- Upper half of a pod that holds a tilting motor box ahead of a model aircraft's foam wing. The same part serves left and right: 60,000 a year.
- Datum: the tilt axis is x, through the pod's centre; y aft, z up, in mm.
- Motor box: x = ±12.6; it turns from 15° aft to 90° forward and sweeps a radius of 14.7 at its rear. Its blades come down to z = 16 behind the axis.
- Pivots to be held still: a steel pin, 2 across, x = -18.2 to -10.2; and a servo arm, x = 15.85 to 17.05, with a 5.2 hub on the axis (x = 14.65 to 17.05) and a 3 wide tip 6.5 ahead. The servo's neck, 4.4 across, turns with the box and reaches out to x = 14.35.
- Wing tongue: 21 wide, top at z = 2.2, y = 60.5 to 92. A hole through it at (0, 86), 4.4 across at the top and 4.2 at the underside, lets this half's rear boss pass.
- Lower half: meets this one at z = 0. Screws of 1.7 x 6 come up through it at (±16.1, 5.9), (5, 21) and (0, 86); its faces there are at z = -0.8, the last at -4.5.
- Thrust 1.3 N at the axis; servo stall 0.05 N m.

The shell has two prongs that straddle the box, 0.3 mm clear on each side, and a tail 21 mm wide that lies on the wing's tongue. It is nylon with 0.8 mm walls: light, and tough enough for knocks. Everything opens up or down, so the tool needs no slide.

Both pivots must sit without play. A rib in each prong, 1.1 mm thick, has half of the pin's seat or half of the arm's outline. These seats are 0.05 mm smaller than what they hold, so closing the pod clamps it. The arm is gripped over its whole length, because the servo's 50 N mm has to be resisted there. One screw stands right beside each pivot.

The three front bosses enter the lower half by 0.8 mm and line the halves up. The crotch is at y = 16.2, 1.5 mm clear of the turning box. Eleven chevron vents run along the roof.

The part in CadQuery (millimetres):

```python
"""Pod top."""

import cadquery as cq
from math import atan2, copysign, cos, radians, tan

WALL, NYLON_WALL = 1.0, 0.8  # the cheeks' bosses end half of WALL inside the outer face; NYLON_WALL is the shell's wall
DRAFT = 1.0
FIT = 0.1  # the screw holes behind the cheeks end so far short of the roof
PLAY = 0.2  # lengthens the arm's seat, for room ahead of its tip
POD_TOP = (7.4, -0.035)  # height on the axis, and slope
POD_HALF, POD_END = 10.5, 92
PRONG_Y, PRONG_IN, PRONG_OUT, CROTCH_Y, SHOULDER_Y = -10.5, 12.9, 17.3, 16.2, 26
CHEEK_OUT, CHEEK_Y, CHEEK_Z = 19.3, 9, 5.8
JAW_Y, JAW_Z = 60.5, (-4.5, 2.2)  # the shells grip a tongue of the wing
VENT_Y, VENT_PITCH, VENTS, VENT_HALF, VENT_W, VENT_SWEEP = 35.5, 4.3, 11, 4, 1.7, 2.6
CHEEK_SCREW, CHEEK_BOSS_D = (16.1, 5.9, -2), 5  # one beside each pivot
POD_SCREWS = [CHEEK_SCREW, (-CHEEK_SCREW[0], *CHEEK_SCREW[1:]), (5, 21, -2), (0, 86, -5.7)]  # x, y, z of the head's seat
CLAMP_X, BITE = (15.9, 17), 0.05  # a rib in each cheek clamps the pivot pin or the servo's arm; its seats are smaller by the bite
PIN_D = 2
SEAT_T = 1.2
SERVO_NECK_D = 4.4
ARM_HUB_D = 5.2
ARM_TIP_D = 3
TILT_ARM = 6.5
PILOT_D = 1.35
BOSS_D = 3.8


def both(half):
    """The corners of an outline that is symmetric about x = 0."""
    return [*half, *[(-p[0], *p[1:]) for p in reversed(half) if p[0]]]


def outline(plane, corners, grow=0):
    """A wire through counterclockwise corners (x, y) or (x, y, radius), grown all round."""
    points = [cq.Vector(*p[:2]) for p in corners]
    for k, here in enumerate(points):
        d1 = (here - points[k - 1]).normalized()
        d2 = (points[(k + 1) % len(points)] - here).normalized()
        n1, n2 = cq.Vector(d1.y, -d1.x), cq.Vector(d2.y, -d2.x)
        corner = here + (n1 + n2) * (grow / (1 + n1.dot(n2)))
        turn = atan2(d1.cross(d2).z, d1.dot(d2))
        # growing widens the convex corners' radii and tightens the concave ones'
        radius = corners[k][2] + grow * copysign(1, turn) if len(corners[k]) > 2 else 0
        reach = radius * tan(abs(turn) / 2)
        start, end = corner - d1 * reach, corner + d2 * reach
        plane = plane.lineTo(start.x, start.y) if k else plane.moveTo(start.x, start.y)
        if radius:
            middle = corner + (d2 - d1).normalized() * (radius / cos(turn / 2) - radius)
            plane = plane.threePointArc((middle.x, middle.y), (end.x, end.y))
    return plane.close()


def oblong(x0, x1, y0, y1, *radius):
    return [(x, y, *radius) for x, y in ((x0, y0), (x1, y0), (x1, y1), (x0, y1))]


def prism(corners, z0, z1, draft=DRAFT, grow=0):
    """The outline at z0, drawn to z1; it narrows by the draft, or widens if that is negative."""
    narrowing = abs(z1 - z0) * tan(radians(draft))
    base = outline(cq.Workplane(origin=(0, 0, z0)), corners, grow).val()
    tip = outline(cq.Workplane(origin=(0, 0, z1)), corners, grow - narrowing).val()
    return cq.Workplane(obj=cq.Solid.makeLoft([base, tip], True))


def post(x, y, d, z0, z1, draft=DRAFT):
    """A drafted pin or hole, d across at z0."""
    height = abs(z1 - z0)
    cone = cq.Solid.makeCone(
        d / 2, d / 2 - height * tan(radians(draft)), height, cq.Vector(x, y, z0), cq.Vector(0, 0, z1 - z0)
    )
    return cq.Workplane(obj=cone)


def axle(d, x0, x1):
    """A round seat or boss on the x axis."""
    return cq.Workplane("YZ", origin=(x0, 0, 0)).circle(d / 2).extrude(x1 - x0)


def pilot(x, y, z0, z1):
    """A hole for a thread-forming screw, with its lead-in at z0."""
    return post(x, y, PILOT_D, z0, z1, 0.5).union(post(x, y, PILOT_D + 0.5, z0, z0 + 0.4, 45))


def crowned(plan, view, wall, radius):
    """Half a body: the plan drawn up to the side view, with a rounded edge."""
    side_view = outline(cq.Workplane("YZ"), view, -wall).extrude(25, both=True)
    body = prism(plan, 0, 10, grow=-wall).intersect(side_view)
    if radius <= 0:
        return body
    # the crown's faces stay clear of the split plane; its rim is where they meet the side walls
    crown = [face for face in body.faces().vals() if face.BoundingBox().zmin > 1]
    edges = [edge for face in crown for edge in face.Edges()]
    rim = [edge for edge in edges if sum(edge.isSame(other) for other in edges) == 1]
    return body.newObject(rim).fillet(radius)


def pod_z(line, y):
    return line[0] + line[1] * y


def pod_half(wall=0):
    """The outside of the upper half of a pod, or with a wall the room in it."""
    front, end = PRONG_Y - 1, POD_END + 2
    view = [
        (front, -2),
        (end, -2),
        (end, pod_z(POD_TOP, end)),
        (front + 4, pod_z(POD_TOP, front + 4), 2.5),
        (front, 4),
    ]
    cheek_view = [
        (front, -2),
        (CHEEK_Y + 2, -2),
        (CHEEK_Y + 2, CHEEK_Z),
        (front + 3.6, CHEEK_Z, 2.5),
        (front, 2.6),
    ]
    fork = both([
        (PRONG_IN, CROTCH_Y, 0.6),
        (PRONG_IN, PRONG_Y, 1.3),
        (PRONG_OUT, PRONG_Y, 1.3),
        (PRONG_OUT, CROTCH_Y + 1, 3),
        (POD_HALF - 3, SHOULDER_Y + 4, 1.5),
    ])
    tail = both([(POD_HALF, CROTCH_Y + 1.5), (POD_HALF, POD_END, POD_HALF - 1)])
    cheek = crowned(
        oblong(PRONG_IN + 0.3, CHEEK_OUT, PRONG_Y + 0.3, CHEEK_Y, 2), cheek_view, wall, 1.5 - wall
    )
    return (
        crowned(fork, view, wall, NYLON_WALL - wall)
        .union(crowned(tail, view, wall, 2.6 - wall))
        .union(cheek)
        .union(cheek.mirror("YZ"))
    )


def pod_shell():
    """Walls, the ribs that clamp the pin and the whole of the servo's arm, and the jaw."""
    rib = prism(oblong(*CLAMP_X, PRONG_Y, CHEEK_SCREW[1]), 8, -1, 0.5)
    shell = pod_half().cut(pod_half(NYLON_WALL).cut(rib).cut(rib.mirror("YZ")))

    # Through the prongs' inner walls: the pin's seat, and room round the servo's neck, which lands there in a knock.
    shell = shell.cut(axle(PIN_D - BITE, -PRONG_IN + 1, -CLAMP_X[1] - 0.5))
    shell = shell.cut(axle(SERVO_NECK_D + 0.3, PRONG_IN - 1, PRONG_IN + 1.5))

    hub = axle(ARM_HUB_D - BITE, CLAMP_X[0] - 0.5, CLAMP_X[1] + 0.2)
    arm = (
        cq.Workplane("YZ", origin=(CLAMP_X[0] - 0.5, 0, 0))
        .center(-TILT_ARM / 2 - PLAY, 0)
        .slot2D(TILT_ARM + PLAY + ARM_TIP_D - BITE, ARM_TIP_D - BITE)
        .extrude(CLAMP_X[1] - CLAMP_X[0] + 0.7)
    )
    jaw = (
        cq.Workplane("YZ")
        .polyline([
            (JAW_Y - 0.3, 0),
            (JAW_Y, JAW_Z[1]),
            (POD_END + 5, JAW_Z[1]),
            (POD_END + 5, JAW_Z[0]),
            (JAW_Y, JAW_Z[0]),
        ])
        .close()
        .extrude(15, both=True)
    )
    return shell.cut(hub.union(arm)).cut(jaw)


def make_pod_top():
    top = pod_shell()
    boss = post(*CHEEK_SCREW[:2], CHEEK_BOSS_D, 0, 8, -0.5).intersect(pod_half(WALL / 2))
    top = top.union(boss).union(boss.mirror("YZ"))
    for x, y, seat in POD_SCREWS:
        roof, foot = pod_z(POD_TOP, y) - NYLON_WALL, seat + SEAT_T
        top = top.union(post(x, y, BOSS_D, roof + 0.4 if y > CHEEK_Y else 5, foot))
        top = top.cut(pilot(x, y, foot, roof - FIT if y > CHEEK_Y else seat + 7))

    chevron = both([(0, 0), (VENT_HALF, VENT_SWEEP), (VENT_HALF, VENT_SWEEP + VENT_W), (0, VENT_W)])
    for k in range(VENTS):
        y = VENT_Y + k * VENT_PITCH
        top = top.cut(prism(chevron, pod_z(POD_TOP, y) - 1.6, 9, -DRAFT).translate((0, y, 0)))
    return top


result = make_pod_top()
```
